- Two of these, one on each side, make a robotic thumb's tip curl as the thumb closes. 4,000 a year.
- Datum: centre of the root pin, 2 mm diameter, on which the link turns.
- Second pin: 2 mm diameter, parallel, 78.17 mm away. It passes through the tip's lever, turns in the lever and must not wander sideways.
- Sideways room: the lever's face is 6.6 mm from the thumb's mid-plane and the wall of the thumb 7.7 mm, so 1.1 mm in all.
- Load: the pair pushes the tip closed with up to 40 N; a push on the back of the tip reverses it.
- Greased, indoors, behind a rubber bellows.

With 1.1 mm between lever and wall, the link has to be flat sheet. At 0.8 mm it keeps 0.3 mm of air in total. I cut it by laser from 304, which needs no coating that would rub off, then drill and ream the eyes so that their distance is held.

Each link pushes with 20 N, so buckling sets the limit, not strength. A bar 2.8 mm wide and 0.8 thick, pinned over 78 mm, buckles sideways at about π² × 193,000 × 0.119 / 78.17² = 37 N. That is still above 20 N, and the wall is close enough to hold it.

The root eye runs on its pin at 2.05 mm. The far eye is reamed to 1.98 mm and grips its pin, so the two links hold that pin from both ends and it can't creep out.

The part in CadQuery (millimetres):

```python
"""Thumb link. ."""

import math
import cadquery as cq

PIN = 2.0  # every pivot is a hardened m6 dowel, tight in one member
TIGHT = 0.02  # a dowel's seat is reamed so much under
PIN_SEAT = PIN - TIGHT
PIN_RUN = 2.05
LINK_W = 2.8
LINK_EYE = 2.0
THUMB_TAIL = (-3.5, -78.3)
THUMB_LEVER = (-8.6, -0.3)
THUMB_LINK_T = 0.8

THUMB_LINK_L = math.dist(THUMB_TAIL, THUMB_LEVER)


def link_bar(length, thickness):
    """A bar with an eye at each end, along x."""
    eyes = cq.Workplane("XY").pushPoints([(0, 0), (length, 0)]).circle(LINK_EYE).extrude(thickness)
    return (
        cq.Workplane("XY")
        .center(length / 2, 0)
        .rect(length, LINK_W)
        .extrude(thickness)
        .union(eyes)
        .edges("|Z")
        .filter(lambda e: abs(abs(e.Center().y) - LINK_W / 2) < 1e-4)
        .fillet(2.0)
    )


link = (
    link_bar(THUMB_LINK_L, THUMB_LINK_T)
    .faces(">Z")
    .workplane(origin=(0, 0, 0))
    .hole(PIN_RUN)
    .faces(">Z")
    .workplane(origin=(THUMB_LINK_L, 0, 0))
    .hole(PIN_SEAT)
)

result = link
```
